- A ring that closes the mouth of a spring barrel and serves as the second bearing of a derailleur's cage.
- Datum: face of the cage plate, on the pivot axis. The ring sits on this face and turns with the plate, through 155°.
- Barrel bore: 15.5 mm, starting 0.15 mm above the plate, with a 0.3 mm chamfer at its edge.
- Plate collar: 8.5 mm outside, 2 mm high. The pivot bolt's 9.9 mm shoulder clamps the ring from above and must not touch the collar.
- The spring's last turn, 1.7 mm wire at 6.5 mm mean radius, has its underside 2.85 mm above the plate. Its end bends down from (6.5, 0) and enters the plate at (6.5, 2).
- Radial load 80 N; greased at assembly, with some water getting in. 200,000 a year.

With a slow swing and little chance of fresh grease, a bearing that holds its own oil makes sense. The ring is pressed from steel powder, sintered, sized and soaked in oil. Its outline is the same through the full height, which suits the press.

The outside is 15.42 mm, for 0.08 mm play in the barrel. The 8.6 mm bore slips over the collar. At 2.8 mm high, the ring stands 0.8 mm above the collar, so the bolt's shoulder lands on the ring, and it stays just under the spring's last turn.

About 2.3 mm of its height bears in the barrel beyond the edge chamfer. The pressure is 80/(15.4 × 2.3) = 2.3 MPa, which is light. A 3.2 mm notch, open at the rim, lets the spring's end bend down into the plate and leaves 1.25 mm of wall to the bore.

The part in FreeCAD (millimetres):

```python
"""Spring cover."""

import FreeCAD as App
import Part
from FreeCAD import Vector

SHEET = 1.5
BARREL_BORE = 15.5
PIVOT_THREAD = 7
COVER_PLAY = 0.08
COVER_D, COVER_BORE, COVER_H, COVER_NOTCH = BARREL_BORE - COVER_PLAY, PIVOT_THREAD + SHEET + 0.1, 2.8, 3.2
COIL_WIRE = 1.7
COIL_R = 6.5
LEG_R = 2

notch = Part.makeBox(
    COVER_NOTCH,
    COVER_NOTCH,
    COVER_H,
    Vector(COIL_R - COIL_WIRE / 2 - 0.1, LEG_R + COIL_WIRE / 2 + 0.1 - COVER_NOTCH, 0),
)
upright_edges = [e for e in notch.Edges if abs(e.tangentAt(e.FirstParameter).z) > 0.9]
notch = notch.makeFillet(0.5, upright_edges)

cover = Part.makeCylinder(COVER_D / 2, COVER_H)
cover = cover.cut(Part.makeCylinder(COVER_BORE / 2, COVER_H))
cover = cover.cut(notch)

result = cover
Part.show(result)
```
